Design the middle of a fanless servo motor's body, 112 mm between its two end shields. It holds the stator and sheds its heat. Distances run back from the front end; seen from behind, x is right, y up from the axis.

- Stator: steel ring 90 outside, from 23 to 95, put in from the rear. It must stay centred and hold 18.3 N m up to 150 °C. A keyway 3.1 wide and 1.1 deep runs along its underside.
- Shields: pilots of 87.97 (front) and 90.97 (rear), 6 long, with O-rings.
- Four M4 tie screws pass at (±25.6, 43.7) and (±42.4, -27.4).
- Dowels of 3 mm stand 5 out of each shield at (20.5, -44.6).
- Mounting screws on a 115 circle at 45° have their heads and 15 mm washers beside the front end.
- Outside within a 115 mm square; IP65; 12,000 a year.

Everything outside can run straight from end to end, so I extrude it in 6063, which also conducts heat well. A round relief at each corner clears the washers by about 0.25 mm and leaves 4.8 mm of wall over the stator.

All three bores are cut in one chucking, so both shields centre on the stator: 88 at the front, 89.9 for the stator and 91 at the rear, each wide enough for what passes it. The step at 23 stops the stator, with an undercut so that the ring seats square.

The 0.1 mm of interference is lost near 120 °C, because aluminium outgrows steel by 0.001 mm/K on this diameter; above that an epoxy bond carries the torque. It must cure at 150 °C, where the fit is 0.03 mm open, so that its film fills that gap and keeps the stator centred. A 2.98 hole through the underside takes a pressed 3 mm pin, which engages the keyway. Lead-ins at both ends spare the O-rings.

The model, in CadQuery:

```python
"""Housing, its front end at z = 0. IRON_AT and STATOR_PIN_AT count from the motor's mounting face, FLANGE_T ahead of that end."""

import cadquery as cq

FLANGE = 100
FLANGE_T = 10
HOUSING_L = 112
RELIEF_WALL, RELIEF_R = 32.9, 7.7
SECTION = [(26.5, 50, 3), (34, 46.5, 1.2), (31, RELIEF_WALL, RELIEF_R), (46.1, RELIEF_WALL, 2), (51.2, 0, 50), (49.5, -10),
           (46.2, -RELIEF_WALL, 2), (RELIEF_WALL, -RELIEF_WALL, RELIEF_R), (RELIEF_WALL, -44.6, 1.5), (14, -50, 20)]
FRONT_BORE, REAR_BORE = 88, 91  # seats of the two pilots
SHRINK, STATOR_LEAD = 0.1, 2  # the stator's interference, to which its bond adds what the fit opens at 150 C, and its lead-in
STATOR_PIN_AT, STATOR_PIN_L, STATOR_PIN_HOLE = 98, 6, 2.98  # flush in the underside; its tip keys the stator
BORE_LEAD, BORE_UNDERCUT = (0.5, 1.3), 2  # lead-in for the O-rings (across, along); undercut at the stator's shoulder
PILOT_L = 6
TIES = [(25.6, 43.7), (-25.6, 43.7), (42.4, -27.4), (-42.4, -27.4)]  # four M4 tie screws, outside both O-rings
TIE_HOLE = 4.8
DOWEL_AT = (20.5, -44.6)
DOWEL_D = 3
DOWEL_SLIP = 0.05
DOWEL_DRILLED = 6.2
IRON_AT = 33
STATOR_D = 90
UNDERCUT_DEEP = 0.25
STATOR_SEAT = STATOR_D - SHRINK


def outline(corners):
    """A face through the corners, each rounded by its radius."""
    points = [c[:2] for c in corners]
    face = cq.Sketch().polygon(points + points[:1])
    for x, y, radius in (c for c in corners if len(c) > 2):
        face = face.reset().vertices(cq.selectors.NearestToPointSelector((x, y, 0))).fillet(radius)
    return face.reset()


def both_sides(half):
    """The corners of a symmetric section, anticlockwise."""
    return half[::-1] + [(-c[0], *c[1:]) for c in half]


REAR_BORE_END = HOUSING_L - PILOT_L - 0.3
HOUSING_BORE = [(REAR_BORE / 2 + BORE_LEAD[0], HOUSING_L), (REAR_BORE / 2, HOUSING_L - BORE_LEAD[1]), (REAR_BORE / 2, REAR_BORE_END),
                (STATOR_SEAT / 2, REAR_BORE_END - STATOR_LEAD), (STATOR_SEAT / 2, IRON_AT - FLANGE_T),
                (FRONT_BORE / 2, IRON_AT - FLANGE_T), (FRONT_BORE / 2, BORE_LEAD[1]), (FRONT_BORE / 2 + BORE_LEAD[0], 0)]

FRONT = cq.Workplane("XY")
REAR = cq.Workplane("XY", origin=(0, 0, HOUSING_L))
UNDERSIDE = cq.Workplane("XZ", origin=(0, -FLANGE / 2, STATOR_PIN_AT - FLANGE_T))

bore = cq.Workplane("XZ").polyline([*HOUSING_BORE, (0, 0), (0, HOUSING_L)]).close().revolve(360, (0, 0), (0, 1))
undercut = (
    cq.Workplane("XY", origin=(0, 0, IRON_AT - FLANGE_T))
    .circle(STATOR_SEAT / 2 + UNDERCUT_DEEP)
    .extrude(BORE_UNDERCUT)
)

housing = (
    cq.Workplane("XY")
    .placeSketch(outline(both_sides(SECTION)))
    .extrude(HOUSING_L)
    .cut(bore)
    .cut(undercut)
    .copyWorkplane(REAR)
    .pushPoints(TIES)
    .hole(TIE_HOLE)
    .copyWorkplane(FRONT)
    .pushPoints([DOWEL_AT])
    .circle((DOWEL_D + DOWEL_SLIP) / 2)
    .cutBlind(DOWEL_DRILLED)
    .copyWorkplane(REAR)
    .pushPoints([DOWEL_AT])
    .circle((DOWEL_D + DOWEL_SLIP) / 2)
    .cutBlind(-DOWEL_DRILLED)
    .copyWorkplane(UNDERSIDE)
    .pushPoints([(0, 0)])
    .hole(STATOR_PIN_HOLE, STATOR_PIN_L)
)

result = housing
```
